- Closes a hand opening in the right side of an aircraft's pod and lets cooling air in.
- Datum: y aft from the wing's leading edge, z up from the skid's sole.
- Opening: y 54 to 124, z 52 to 89, corners 6 mm. The skin round it is 1.2 mm thick; its half width falls from 43 mm at y 20 to 32 at y 110 and 18 at y 200.
- Behind the opening a frame has a 2.5 mm ledge, 1.3 mm under the skin's surface, and two M2 threads at y 60 and 118, z 59. The threads' tops lie 2.2 to 2.5 mm under the surface.
- A motor controller inside, at y 103, z 50 to 61, needs about 1.5 l/s at 16 m/s.
- Opened often in the field; outdoors, dry.
- Make 100 a year.

Air at 16 m/s brings 1.5 l/s through 94 mm² if nothing is lost. The scoop's mouth faces forward at about y 72 and has about 120 mm², so some loss is allowed. It closes in a rounded end at y 110, beside the controller, and the wall beneath is open into the pod.

A curved panel with a hollow scoop and screw seats would need a complicated mould, so I print it in PA12. The panel follows the pod's surface with the same 1.2 mm wall and sits flush, with a 0.3 mm gap all round for paint and tolerance.

At each screw a 2 mm boss stands on the frame's thread. The screw therefore clamps the boss and does not bend the thin panel. The heads' seats lie just under the surface.

The part in FreeCAD (millimetres):

```python
"""Side cover."""

import math
import FreeCAD as App
import Part
from FreeCAD import Vector

M2_CLEAR = 2.4
POD = [(-268, 38, 15, 91), (-200, 43, 9, 101), (-130, 46, 7, 108), (-50, 46, 7, 108), (20, 43, 11, 105), (110, 32, 32, 99), (200, 18, 53, 90), (275, 10.6, 64.4, 85.6)]  # y, half width, belly, back
SEAM_Y, POD_END = POD[0][0], POD[-1][0]
FULLNESS, POD_DRAFT, POD_WALL = 2.5, 3, 1.2
HATCH_GAP = 0.3
WING_BULKHEADS = (45, 131)
SIDE_OPENING = ((54, 124), (52, 89))
SIDE_ROUND = 6
SIDE_SCREW_IN, SIDE_SCREW_Z = 6, 59  # low down, under the fingers' way to the plugs
SCOOP, SCOOP_END, SCOOP_TURN = (0, 38, 12, 11), (110, 66), 8  # on the side cover: it blows on the motor controller and the deck
LEFT, RIGHT = 1, -1


def sin(a):
    return math.sin(math.radians(a))


def cos(a):
    return math.cos(math.radians(a))


def tan(a):
    return math.tan(math.radians(a))


def blend(rows, at):
    """The rows' values at a place between them, on curves that never overshoot."""
    rates = [[(v - u) / (b[0] - a[0]) for u, v in zip(a, b)] for a, b in zip(rows, rows[1:])]
    slopes = [rates[0], *([2 * p * q / (p + q) if p * q > 0 else 0 for p, q in zip(a, b)] for a, b in zip(rates, rates[1:])), rates[-1]]
    k = min(max(sum(r[0] <= at for r in rows) - 1, 0), len(rows) - 2)
    h = rows[k + 1][0] - rows[k][0]
    t = (at - rows[k][0]) / h
    return [(1 + 2 * t) * (1 - t) ** 2 * a + t * (1 - t) ** 2 * h * p + t * t * (3 - 2 * t) * b + t * t * (t - 1) * h * q
            for a, b, p, q in zip(rows[k], rows[k + 1], slopes[k], slopes[k + 1])][1:]


def spline(points, start, end):
    """A cubic through points one parameter step apart, with these derivatives at its ends."""
    last = len(points) - 1
    poles = [points[0], points[0] + start * (1 / 3), *points[1:-1], points[-1] - end * (1 / 3), points[-1]]
    # each point is a weighted mean of three poles; the sweeps settle to rounding error
    for _ in range(40):
        for i in range(1, last):
            a = 1 / 4 if i == 1 else 1 / 6
            b = 1 / 4 if i == last - 1 else 1 / 6
            poles[i + 1] = (points[i] - poles[i] * a - poles[i + 2] * b) * (1 / (1 - a - b))
    curve = Part.BSplineCurve()
    curve.buildFromPolesMultsKnots(poles, [4] + [1] * (last - 1) + [4], [float(k) for k in range(last + 1)], False, 3)
    return curve.toShape()


def pod_section(y, half, z0, z1, fullness=FULLNESS):
    """The pod's outline at y, with draft to each side of the seam."""
    mid, high, edges = (z0 + z1) / 2, (z1 - z0) / 2, []
    for side in (LEFT, RIGHT):
        wide = side * half
        lean = tan(POD_DRAFT) * abs(wide)
        turns = [k * math.pi / 400 for k in range(401)]
        rise = [abs(math.sin(t)) ** (2 / fullness) if 0 < k < 400 else 0 for k, t in enumerate(turns)]
        fine = [Vector(wide * r, y, mid + (high - lean * r) * math.copysign(abs(math.cos(t)) ** (2 / fullness), math.cos(t))) for t, r in zip(turns, rise)]
        run = [0]
        for a, b in zip(fine, fine[1:]):
            run.append(run[-1] + (b - a).Length)
        points = [fine[0]]
        for k in range(1, 12):
            s = run[-1] * k / 12
            i = sum(r <= s for r in run) - 1
            points.append(fine[i] + (fine[i + 1] - fine[i]) * ((s - run[i]) / (run[i + 1] - run[i])))
        points.append(fine[-1])
        ways = [Vector(way * wide, 0, -lean).normalize() * (run[-1] / 12) for way in (1, -1)]
        edges.append(spline(points, *ways))
    return Part.Wire(edges)


def pod_outline(y, wall=0.0):
    half, z0, z1 = blend(POD, y)
    rounding = min(max((y - WING_BULKHEADS[1]) / (POD_END - WING_BULKHEADS[1]), 0), 1)
    return pod_section(y, half - wall, z0 + wall, z1 - wall, FULLNESS + (2 - FULLNESS) * rounding)


def pod_body(wall=0.0):
    """The pod less a wall, which runs on a little past both ends."""
    return Part.makeLoft([pod_outline(SEAM_Y + (POD_END - SEAM_Y) * k / 27, wall) for k in range(-2, 29)], True, False, False, 8)


def blister(front, back, half, height, wall=0.0):
    """Half a teardrop on z = 0, cut off square at its back."""
    sections = []
    for k in range(1, 12):
        u = (k / 11) ** 1.7
        f = math.sqrt(1 - (1 - u / 0.55) ** 2) if u < 0.55 else 1 - 0.5 * (u - 0.55) ** 2
        y = front + wall + (back - front - wall + bool(wall)) * u
        a, b = (half - wall) * f, (height - wall) * f
        points = [Vector(a * math.copysign(abs(cos(t)) ** 0.8, cos(t)), y, b * abs(sin(t)) ** 0.8) for t in (0, 15, 40, 65, 90, 115, 140, 165, 180)]
        points = [Vector(a, y, -3 - wall), *points, Vector(-a, y, -3 - wall)]
        curve = Part.BSplineCurve()
        curve.interpolate(Points=points, Parameters=[-1.5, *(float(i) for i in range(9)), 9.5])
        sections.append(Part.Wire([curve.toShape(), Part.LineSegment(points[-1], points[0]).toShape()]))
    return Part.makeLoft(sections, True, False, False, 8)


SIDE_SEATS = [Vector(0.5 - blend(POD, y)[0], y, SIDE_SCREW_Z) for y in (SIDE_OPENING[0][0] + SIDE_SCREW_IN, SIDE_OPENING[0][1] - SIDE_SCREW_IN)]


def side_window(grow=0.0):
    """The side opening's outline, drawn out through the right shell."""
    (front, back), (low, high) = SIDE_OPENING
    window = Part.makeBox(40, back - front + 2 * grow, high - low + 2 * grow, Vector(-52, front - grow, low - grow))
    corners = [e for e in window.Edges if e.BoundBox.XLength > 39]
    return window.makeFillet(SIDE_ROUND + grow, corners)


y, z = SCOOP_END
down, out = Vector(0, 0, -1), Vector(-cos(SCOOP_TURN), sin(SCOOP_TURN), 0)
scoop = App.Placement(Vector(1 - blend(POD, y)[0], y, z), App.Rotation(down, out.cross(down), out, "ZXY")).toMatrix()

cover = side_window(-HATCH_GAP).common(pod_body())
cover = cover.fuse(blister(*SCOOP).transformed(scoop)).removeSplitter()
cover = cover.cut(pod_body(POD_WALL))
cover = cover.cut(blister(*SCOOP, POD_WALL).transformed(scoop))
inward = Vector(1, 0, 0)
for seat in SIDE_SEATS:
    cover = cover.fuse(Part.makeCylinder(6 / 2, 2, seat, inward)).removeSplitter()
    cover = cover.cut(Part.makeCylinder(4.6 / 2, 3, seat, -inward))
    cover = cover.cut(Part.makeCylinder(M2_CLEAR / 2, 4, seat - inward, inward))

result = cover.removeSplitter()
Part.show(result)
```
